A small stand for parts waits behind a parked vehicle. It rises from one leg, and your piece is what that leg stands on.

The leg is a 70 mm square aluminium tube with 3 mm walls, welded upright on the middle, which is the datum. The stand's top is 501 mm up and reaches 272 mm each way along y. The whole stand weighs about 9 kg, centred 54 mm toward −x. It carries 500 N straight above the leg, and people will sometimes put that load on one end.

The floor is level indoor concrete. Installers use M10 anchors where a stand must take loads on its ends, and 6 mm pins to mark its place. Feet will pass close by. 2,000 a year.

Aluminium is settled by the leg, since the two are welded. The plate is 6061-T6, 350 × 200 × 6 mm, cut by laser with all its holes. The upper edge is broken for passing feet, and it is powder coated with the welded stand.

Standing free with its 500 N, it resists a push at the top of about 117 N along y (588 N × 100/501) and 196 N toward −x, where its own weight hangs. The full load on one end would tip it, because that acts 172 mm outside the plate.

So each corner has a 12 mm hole for an M10 anchor, at x = ±146, y = ±79, and a 7 mm hole for a 6 mm pin further out. A 6 mm hole would have no play, and the powder coat takes another 0.15 mm or so off its diameter, so the pin wouldn't go in. At 7 mm, about 0.85 mm of play is left under the coat. With the load on one end, the two far anchors pull 430 N together. On the loaded side the floor pushes up with 1,020 N at the edge, 65 mm from the leg. That is 32 MPa over the full width but more near the leg, so it is to be tested.

CAD program (CadQuery, mm):

```python
"""Stand foot."""

import cadquery as cq

EDGE_BREAK = 0.5
BOTH = (1, -1)
STAND_FOOT, STAND_FOOT_HOLES = (350, 200, 6), [(146, 79, 12), (162, 90, 7)]  # in each corner, for an M10 floor anchor and a 6 mm pin, with room for the powder coat


def corners(x, y):
    return [(i * x, j * y) for i in BOTH for j in BOTH]


foot = (
    cq.Workplane("XY")
    .box(*STAND_FOOT, centered=(True, True, False))
    .edges("|Z")
    .fillet(3)
    .faces(">Z")
    .chamfer(EDGE_BREAK)
)
for x, y, d in STAND_FOOT_HOLES:
    foot = foot.cut(cq.Workplane("XY").pushPoints(corners(x, y)).circle(d / 2).extrude(STAND_FOOT[2]))

result = foot
```
